This is the front and top panel of the cover over a measuring head, in plain view of the operator. It is 186 mm wide, and steel corner panels join both long edges. Take the cover's lower edge and the rear edge of its top as datums. Inside, a moving sleeve comes 310.5 mm forward and rises to 217 mm. A camera comes 255.5 mm forward and rises to 406. A fixed motor stands between 106.5 and 166.5 mm forward and is 630 mm high. The panel carries no load beyond a hand's push. We build 120 machines a year.

The parts inside reach far forward low down and much less higher up, so the panel can lean back as it rises. One strip of 1.5 mm DC01 covers front and top with no seam in view.

It starts upright, 326.5 mm forward, and ends up leaning back by 16 degrees. The two straight lines would meet 301 mm up. A radius of 1,950 mm spreads that bend over most of the front, which stiffens the thin sheet and avoids a crease. At the top of its travel the sleeve still has 5 mm.

A 70 mm radius turns the panel into a flat top at 636 mm. The flat begins 178 mm forward, ahead of the motor, which keeps 4.5 mm under the sheet.

All the curves run straight across the width, so a plain laser-cut rectangle can be rolled to shape without a press tool. The welds are ground flush before the panel is powder-coated, so the seams disappear.

The part in OpenSCAD (millimetres):

```openscad
// Head face. Z runs up from the cover's lower edge; forward is -Y, and the rear datum edge lies at Y = 98.5.
// HEIGHT, HEAD_Z and HEAD_KNEE_Z are heights above the floor.

$fn = 96;

SHEET = 1.5;
HEIGHT = 1650;
HEAD_Z = 1014;
HEAD_FACE_HALF = 93;
HEAD_FRONT = -228;
HEAD_KNEE_Z = 1315;
HEAD_LEAN = 16;
HEAD_CROWN_R = 1950;
HEAD_CORNER_R = 70;
HEAD_REAR = 98.5;

HEAD_H = HEIGHT - HEAD_Z;
HEAD_TOP_FRONT = HEAD_FRONT + (HEIGHT - HEAD_KNEE_Z) * tan(HEAD_LEAN);

// Centres of the two bends, in Y and Z.
CROWN_CENTRE = [HEAD_FRONT + HEAD_CROWN_R,
                HEAD_KNEE_Z - HEAD_Z - HEAD_CROWN_R * tan(HEAD_LEAN / 2)];
CORNER_CENTRE = [HEAD_TOP_FRONT + HEAD_CORNER_R * tan((90 - HEAD_LEAN) / 2),
                 HEAD_H - HEAD_CORNER_R];

// Points along an arc from angle a to angle b, with $fn steps.
function arc(centre, r, a, b) =
    [for (i = [0:$fn]) let (w = a + (b - a) * i / $fn) centre + r * [cos(w), sin(w)]];

// One face of the sheet, from the lower edge to the rear, inset from the outside.
function head_profile(inset) = concat(
    [[HEAD_FRONT + inset, 0]],
    arc(CROWN_CENTRE, HEAD_CROWN_R - inset, 180, 180 - HEAD_LEAN),
    arc(CORNER_CENTRE, HEAD_CORNER_R - inset, 180 - HEAD_LEAN, 90),
    [[HEAD_REAR, HEAD_H - inset]]
);

function reversed(points) = [for (i = [len(points) - 1:-1:0]) points[i]];

// The section of the bent sheet.
module head_section() {
    polygon(concat(head_profile(SHEET), reversed(head_profile(0))));
}

rotate([90, 0, 90])
    linear_extrude(height = 2 * HEAD_FACE_HALF, center = true)
        head_section();
```
